A crossbar that carries the moving contacts of four 480 V poles swings 22° on this shaft. Everything is given from the middle of the contact block, along the shaft.

The block is 389 mm across and has 14.2 mm bearing holes at ±95 and ±190. The poles sit at ±47.5 and ±142.5, each on an insulating sleeve with a 14 mm bore and a 2 mm wall. Two earthed steel frame plates, with 14 mm holes, stand 33.5 mm each side of one inner pole.

With the contacts closed, a toggle pushes the crossbar at that pole with 57 N m / 0.049 m = 1.2 kN. The load reaches the shaft through ears 17 mm each side of the pole's centre, and the frame plates take it back.

The shaft goes in endwise through a 17 mm hole in the base's wall, once crossbar and plates are in place. Dry, indoors; 1,200 a year.

The shaft runs through four live poles and two earthed plates. In steel it would leave only the sleeves' 2 mm walls between each phase and a common metal bar. Pultruded GRP insulates along its whole length.

It starts as centreless-ground rod of 13.9 mm, which turns freely in the 14 mm bores. Each end is then faced, chamfered and grooved on the lathe.

The toggle's load bends it most between the two ears. Each side takes 600 N over 16.5 mm, so 600 x 16.5 / 264 mm³ = 38 MPa, which is low for fibres that run lengthwise.

The shaft has to pass every bore from one side, so it is equally thick throughout. Both ends have a groove, 10 mm in diameter, for a retaining clip. The grooves' inner edges lie 389.2 mm apart, just outside the block. Chamfers of 1.5 mm help the shaft find one bore after another. The total length is 401.2 mm.

CAD program (OpenSCAD, mm):

```openscad
// Pivot shaft.

$fn = 96;

POLE_PITCH = 95;
WALLS = [for (k = [-2:2]) POLE_PITCH * k];
WALL_T = 9;
BLOCK_HALF = WALLS[len(WALLS) - 1] + WALL_T / 2;
SHAFT_HOLE = 14;
SHAFT_D = SHAFT_HOLE - 0.1;

CLIP_T = 1.2;  // DIN 6799 clip for a 10 mm groove: thickness
SHAFT_GRIP = BLOCK_HALF + 0.1;
SHAFT_GROOVE = 10;
SHAFT_CHAMFER = 1.5;

width = CLIP_T + 0.05;

module chamfered_rod(d, length, c) {
    r = d / 2;
    h = length / 2;
    rotate_extrude()
        polygon([
            [0, -h], [r - c, -h], [r, -h + c],
            [r, h - c], [r - c, h], [0, h]
        ]);
}

module groove(floor_d, middle, width) {
    rotate_extrude()
        translate([floor_d / 2, middle - width / 2])
            square([4, width]);
}

difference() {
    chamfered_rod(SHAFT_D, 2 * (SHAFT_GRIP + 6), SHAFT_CHAMFER);
    for (s = [1, -1])
        groove(SHAFT_GROOVE, s * (SHAFT_GRIP + width / 2), width);
}
```
